This bar joins a wagon's hinge to the cross bar that the user holds. With the hinge axis as datum, the cross bar, 22 mm in diameter, lies parallel to it about 850 mm away, with 37 mm free between its grips; the hinge sleeve is 14 mm in diameter and 34.8 mm long. Let go upright, the handle must fall back and rest by its own weight on a 25 mm round rail whose axis is 60 mm behind and 157.5 mm above the datum. Someone may then push the grips backwards with 250 N. It is kept outdoors. Yearly need: 10,000.

Resting on the rail, the bar is a lever: 250 N at 687 mm from the contact gives 172 Nm. Tube of 22 × 2 has 577 mm³, so 298 MPa, which calls for S355. With a 1.5 mm wall it would be 370 MPa, past yield.

A straight bar would rest with its grips 189 mm behind the hinge. One bend of 11°, 222 mm up, moves them to 305 mm, so the weight holds it more firmly. The 110 mm bend radius is gentle, and the bend starts above the rail contact.

Both ends are pressed flat, 4 mm thick and 33 mm wide. They lie along the hinge sleeve and the cross bar, and give a long weld without notching; the upper one fits between the grips. A 4 mm vent near the foot lets gas out of the closed tube. Powder coat finishes it.

CAD program (CadQuery, mm):

```python
"""Pull bar. The hinge is at the origin. Both ends are pressed flat for welding.

The hinge axis is x, and +y is to the rear. The lower length is drawn upright;
at rest on the rail it leans back 12.8 degrees.
"""

from math import cos, pi, radians, sin, tan
import cadquery as cq


def sind(a): return sin(radians(a))


def cosd(a): return cos(radians(a))


BAR_D = 22
BAR_WALL = 2
VENT_D = 4  # lets air out of the closed tube in welding and baking
EYE_D = 14
BAR_LOW, BAR_HIGH, BAR_KINK, BAR_BEND = 215, 622, 11, 110  # lengths to the corner of the bend
PINCH_L, PINCH_W, PINCH_RUN = 8, pi * (BAR_D - BAR_WALL) / 2 + BAR_WALL, 1.2 * BAR_D  # short run-out
BAR_VENT = 60
BAR_CORNER = cq.Vector(0, 0, EYE_D / 2 + BAR_LOW)
BAR_WAY = cq.Vector(0, sind(BAR_KINK), cosd(BAR_KINK))
BAR_TOP = BAR_CORNER + BAR_WAY * BAR_HIGH


def run_out(wall, gap):
    """Loft from a flat slot to the round of the tube."""
    r = gap / 2
    x = PINCH_W / 2 - wall - r
    return (
        cq.Workplane("XY", origin=(0, 0, PINCH_L))
        .moveTo(-x, -r)
        .lineTo(x, -r)
        .threePointArc((x + r, 0), (x, r))
        .lineTo(-x, r)
        .threePointArc((-x - r, 0), (-x, -r))
        .close()
        .workplane(offset=PINCH_RUN)
        .circle(BAR_D / 2 - wall)
        .loft()
    )


def pinched_end():
    flat = cq.Workplane("XY").slot2D(PINCH_W, 2 * BAR_WALL).extrude(PINCH_L)
    return run_out(0, 2 * BAR_WALL).cut(run_out(BAR_WALL, 0.1)).union(flat)


ends = [
    cq.Plane((0, 0, EYE_D / 2), (1, 0, 0), (0, 0, 1)),
    cq.Plane(BAR_TOP, (1, 0, 0), BAR_WAY * -1),
]
foot, head = [end.origin + end.zDir * (PINCH_L + PINCH_RUN) for end in ends]

# the bend starts and stops this far from the corner
bend = BAR_BEND * tan(radians(BAR_KINK / 2))
bend_end = BAR_CORNER + BAR_WAY * bend
path = (
    cq.Workplane("YZ")
    .moveTo(foot.y, foot.z)
    .lineTo(BAR_CORNER.y, BAR_CORNER.z - bend)
    .tangentArcPoint((bend_end.y, bend_end.z), relative=False)
    .lineTo(head.y, head.z)
)
bar = (
    cq.Workplane("XY", origin=foot.toTuple())
    .circle(BAR_D / 2)
    .circle(BAR_D / 2 - BAR_WALL)
    .sweep(path)
)
for end in ends:
    bar = bar.union(cq.Workplane(obj=pinched_end().val().moved(cq.Location(end))))

vent = (
    cq.Workplane("XZ", origin=(0, BAR_D, EYE_D / 2 + BAR_VENT))
    .circle(VENT_D / 2)
    .extrude(BAR_D)
)

result = bar.cut(vent)
```
